A thin wire runs down a robot's leg to a switch in its foot, close past a turning gear. It needs a guide that keeps it out of the teeth.

- The guide mounts on the rim of a round collar, 36 mm across and 10 high, which has an M2 thread at mid-height, pointing outward.
- The gear turns below the collar, on the same axis. It is 36.8 mm across and lies between 6 and 16 mm below the collar's mid-height.
- The wire is 1.2 mm thick and comes down from above. It must be tied below the gear, as the foot pulls at it while it moves up and down by 90 mm.
- The wire must not chafe on the screw.
- Indoor use. Six a year.

The gear reaches 0.4 mm beyond the collar's rim, so something has to stand between its teeth and the wire. I make the clip a small body with a finger hanging from it, milled in one piece from acetal, which is smooth to the wire.

The body is 9 mm wide, and its back is hollowed to the collar's 18 mm radius, so it can't twist on its single screw. The finger is 4 mm wide and 3 thick. It starts 2 mm out from the rim, which leaves 1.6 mm to the teeth, and ends 22 mm below mid-height, 6 mm past the gear. A notch in its back, 19 mm down, keeps a cable tie from slipping.

A groove, 1.5 mm wide and 0.8 deep, runs down the whole front for the wire. The screw's countersink goes deeper than the groove, so the wire passes over the head without touching it.

The model, in CadQuery:

```python
"""Wire clip. Its hollow back sits on the collar's rim, z = 0. The foot's wire lies in its groove, over the sunk head of its screw."""

import cadquery as cq

CLEAR = {2: 2.4, 2.5: 2.9, 3: 3.4, 4: 4.5}
COLLAR_D = 36
COLLAR_H = 10
CLIP_W, CLIP_T, CLIP_GROOVE_W, CLIP_GROOVE_DEPTH = 9, 5, 1.5, 0.8
CLIP_SCREW_D = 2
CLIP_SINK_D = 4.7
FINGER_W, FINGER_END, FINGER_GAP = 4, 22, 2  # its finger stands between the wire and the lift gear's teeth
TIE_NOTCH_AT, TIE_NOTCH_W, TIE_NOTCH_DEPTH = 19, 3, 0.6  # the wire is tied to it below the gear
CLIP_SIDE = [(FINGER_W / 2, -FINGER_END, 1), (FINGER_W / 2, -COLLAR_H / 2, 2), (CLIP_W / 2, -COLLAR_H / 2 + 2, 1), (CLIP_W / 2, COLLAR_H / 2, 1)]
CLIP = CLIP_SIDE + [(-x, y, radius) for x, y, radius in CLIP_SIDE[::-1]]
CLIP_BACK = (COLLAR_D ** 2 - CLIP_W ** 2) ** 0.5 / 2 - COLLAR_D / 2


def outline(corners, bottom, top):
    """A plate from (x, y, corner radius)."""
    plate = (
        cq.Workplane("XY", origin=(0, 0, bottom))
        .polyline([corner[:2] for corner in corners])
        .close()
        .extrude(top - bottom)
    )
    for x, y, radius in corners:
        corner = cq.selectors.NearestToPointSelector((x, y, (bottom + top) / 2))
        plate = plate.edges("|Z").edges(corner).fillet(radius)
    return plate


collar = cq.Workplane("XZ", origin=(0, 0, -COLLAR_D / 2)).circle(COLLAR_D / 2).extrude(COLLAR_H, both=True)
finger_gap = (
    cq.Workplane("XY")
    .box(CLIP_W, FINGER_END, CLIP_T, centered=(True, False, False))
    .translate((0, -COLLAR_H / 2 - FINGER_END, FINGER_GAP - CLIP_T))
)
tie_notch = cq.Workplane("XY", origin=(0, -TIE_NOTCH_AT, FINGER_GAP)).box(CLIP_W, TIE_NOTCH_W, 2 * TIE_NOTCH_DEPTH)
groove = cq.Workplane("XY", origin=(0, 0, CLIP_T)).box(CLIP_GROOVE_W, 2 * FINGER_END, 2 * CLIP_GROOVE_DEPTH)

result = (
    outline(CLIP, CLIP_BACK, CLIP_T)
    .cut(collar)
    .cut(finger_gap)
    .cut(tie_notch)
    .cut(groove)
    .copyWorkplane(cq.Workplane("XY", origin=(0, 0, CLIP_T)))
    .pushPoints([(0, 0)])
    .cskHole(CLEAR[CLIP_SCREW_D], CLIP_SINK_D + 2 * CLIP_GROOVE_DEPTH, 90)
)
```
